Design the cover that carries two magnetic switches on a clamp's fork wall, and keeps in an 8 mm pivot pin at 82 mm, with all distances along the centreline from the body's rear face; 2,000 are needed a year, for oily press shops. M5 threads for low-head screws, 8.5 mm across and 3.5 mm high, are at 76 mm, 12.5 mm either side; a magnet carrier 8 mm wide, 3.7 mm above the wall, sweeps from 42.2 to 74 mm; and the opened gripping tips come to a line from 13 mm off the centreline at 93 mm to 24 mm off at 79 mm. The switches are 4 mm round and 16 mm long, fit C-slots, sense 14 mm from their lead ends and must sense at 49.5 and 67.1 mm, with leads leaving rearward, and 10 mm of height is free.

The magnet must be read through the wall of its track, so the housing is aluminium 6061-T6, which does not screen the field. It is 6 mm thick. The track is 3.8 mm deep and 10.6 mm wide, which gives the carrier 1.3 mm at each side and leaves a 2.2 mm roof. It ends at 75.3 mm, so solid metal covers the pivot pin.

A C-slot runs along each edge of the 26.5 mm wide tail, 10.5 mm off centre. Its 4.2 mm bore is drilled in solid bar and then slit open to 3 mm, so the round switch cannot fall out sideways. The bores end at 70.5 mm, beyond the front switch's end at 69.1 mm, and open rearward for the leads.

Two ears of 7 mm radius carry the screws, with heads sunk in bores 3.7 mm deep. Ahead of them the outline narrows to a blunt nose, clear of the opened tips. Milling suits 2,000 a year, and clear anodising protects the surface.

The model, in build123d:

```python
"""Switch housing."""

from math import hypot, sqrt
from build123d import *

UP = (Align.CENTER, Align.CENTER, Align.MIN)
PIVOT_Z = 82
STROKE = 17.5
SHUT_ARM = 29.5  # drive pin to pivot
PIN_Z = PIVOT_Z - SHUT_ARM  # drive pin, jaws shut
BODY_T = 32
BODY_L = 93
FORK_GAP = 19
WALL = (BODY_T - FORK_GAP) / 2
NOSE_R = 6
SCREW_CLEAR = 5.5
SCREW_X = 12.5
SCREW_ROWS = (49, 62.5, 76)
SLIDER_W = 8
SLIDER_L = WALL - 0.2
SLIDER_Y = FORK_GAP / 2 + 0.1
MAGNET_W, MAGNET_L, MAGNET_H, MAGNET_PLAY = 8, 5, 2, 0.1  # glued into a groove, with its poles along the stroke
MAGNET_BEHIND = 6.5  # the drive pin, so that both switches find their places within the housing
ARM_LIFT, ARM_FLOOR, ARM_END = 0.6, 1.1, 1.3  # the arm that carries the magnet, just outside the fork wall
ARM_Z = SLIDER_L + ARM_LIFT
ARM_BACK = MAGNET_BEHIND + MAGNET_L / 2 + ARM_END
MAGNET_SLIDER_L = ARM_Z + ARM_FLOOR + MAGNET_H + MAGNET_PLAY
HOUSING_T, HOUSING_START, HOUSING_TAIL_W, HOUSING_EDGE = 6, 35.5, 26.5, 0.4
EAR_R, EAR_BLEND_R = 7, 5
HOUSING_NOSE_W = 20
HEAD_BORE_D, HEAD_BORE = 9, 3.7
TRACK_PLAY, TRACK_R = 1.3, 3.5  # round the magnet's arm: twice what the housing can shift there on its screws
TRACK_DEPTH = SLIDER_Y + MAGNET_SLIDER_L + 0.1 - BODY_T / 2
C_SLOT_D, C_SLOT_W, C_SLOT_X, C_SLOT_END = 4.2, 3, 10.5, 70.5  # C-slot for a 4 mm round cylinder switch
C_SLOT_OPEN, C_SLOT_RUN_OUT = 63, 6


def at_points(sketch, *points):
    """The sketch's corners nearest to these points."""
    return [min(sketch.vertices(), key=lambda v: hypot(v.X - x, v.Y - y)) for x, y in points]


def both_sides(x, y):
    return (x, y), (-x, y)


def housing_outline():
    ear_y, half = SCREW_ROWS[2], HOUSING_TAIL_W / 2
    ear, nose = Vector(SCREW_X, ear_y), Vector(HOUSING_NOSE_W / 2, BODY_L)
    with BuildSketch() as outline:
        with Locations(*both_sides(SCREW_X, ear_y)):
            Circle(EAR_R)
        reach = (nose - ear).length
        along = (nose - ear).normalized()
        touch = ear + along * (EAR_R ** 2 / reach) + Vector(along.Y, -along.X) * (EAR_R * sqrt(1 - (EAR_R / reach) ** 2))
        corners = [(half, HOUSING_START), (half, ear_y), (touch.X, touch.Y), (nose.X, nose.Y)]
        Polygon(*corners, *[(-x, y) for x, y in reversed(corners)], align=None)
        fillet(at_points(outline, *both_sides(half, ear_y - EAR_R)), EAR_BLEND_R)
        fillet(at_points(outline, *both_sides(nose.X, nose.Y)), NOSE_R)
    return outline.sketch


def track_outline():
    with BuildSketch() as outline:
        with Locations((0, PIN_Z - ARM_BACK - TRACK_PLAY)):
            RectangleRounded(MAGNET_W + 2 * TRACK_PLAY, ARM_BACK + STROKE + SLIDER_W / 2 + 2 * TRACK_PLAY, TRACK_R, align=(Align.CENTER, Align.MIN))
    return outline.sketch


outline, track = housing_outline(), track_outline()
with BuildPart() as housing:
    with BuildSketch():
        add(outline)
    extrude(amount=HOUSING_T)
    chamfer(housing.faces().sort_by(Axis.Z)[-1].edges(), HOUSING_EDGE)
    with BuildSketch():
        add(track)
    extrude(amount=TRACK_DEPTH, mode=Mode.SUBTRACT)
    with Locations(*[(x, y, HOUSING_T) for x, y in both_sides(SCREW_X, SCREW_ROWS[2])]):
        CounterBoreHole(SCREW_CLEAR / 2, HEAD_BORE_D / 2, HEAD_BORE)
    # a C-slot along each edge of the tail
    with Locations(*[Location((x, y, HOUSING_T / 2), (-90, 0, 0)) for x, y in both_sides(C_SLOT_X, HOUSING_START)]):
        Cylinder(C_SLOT_D / 2, C_SLOT_END - HOUSING_START, align=UP, mode=Mode.SUBTRACT)
    with BuildSketch(Plane.XY.offset(HOUSING_T / 2)):
        with Locations(*both_sides(C_SLOT_X + C_SLOT_RUN_OUT, (HOUSING_START + C_SLOT_OPEN) / 2)):
            SlotCenterToCenter(C_SLOT_OPEN - HOUSING_START, 2 * C_SLOT_RUN_OUT, rotation=90)
    extrude(amount=C_SLOT_W / 2, both=True, mode=Mode.SUBTRACT)

result = housing.part
```
